Please design the tube of an air cylinder. A piston with a rubber seal runs in its 40 mm bore. Two end covers close it, their shoulders 88 mm apart. Each cover has a 39.9 mm spigot that enters by 7 mm, with an O-ring lying 2.5 to 4.5 mm from the shoulder. Before fitting, that O-ring stands 40.6 mm across and the piston seal 40.8 mm.

Four tie rods, 5.3 mm thick, run alongside on a 37 mm square about the same axis. They press the covers onto the tube's ends with 16.7 kN in all. Test pressure is 15 bar.

A switch outside must sense a magnet on the piston. The air is filtered but not oiled, and the piston makes millions of strokes a year. We need 20,000 a year.

The magnet rules out a carbon-steel tube, and the seal needs a smooth, hard bore. I use extruded aluminium 6063-T6 tube, sawn, ground square to 88 mm, honed and anodised.

The tie rods leave room for 47 mm across. An outside of 45 mm clears each by 1 mm and gives a 2.5 mm wall. At 15 bar that wall sees 1.5 x 20 / 2.5 = 12 MPa.

Each end opens to 41 mm over a length of 1.5 mm. That is wider than either seal as it goes in, so neither meets a sharp edge, and it stops short of the O-ring's place. The ring left at the end, 41 to 45 mm, is 270 mm², so the clamp presses on it with 62 MPa.

CAD program (OpenSCAD, mm):

```openscad
// Barrel.

$fn = 96;

bore = 40;
stroke = 50;
body_l = 93 + stroke;
cover_l = 27.5;
barrel_d = 45;
barrel_l = body_l - 2 * cover_l;
barrel_lead_l = 1.5;  // lead-in for the seals
barrel_lead = 0.5;

// Half section through the z axis, from [diameter, z] points.
module section(points) {
    polygon([for (p = points) [p[0] / 2, p[1]]]);
}

barrel_mouth = [[bore + 2 * barrel_lead, 0], [bore, barrel_lead_l]];

module barrel() {
    rotate_extrude()
        section(concat(
            [[barrel_d, 0]],
            barrel_mouth,
            [for (i = [1, 0]) [barrel_mouth[i][0], barrel_l - barrel_mouth[i][1]]],
            [[barrel_d, barrel_l]]
        ));
}

barrel();
```
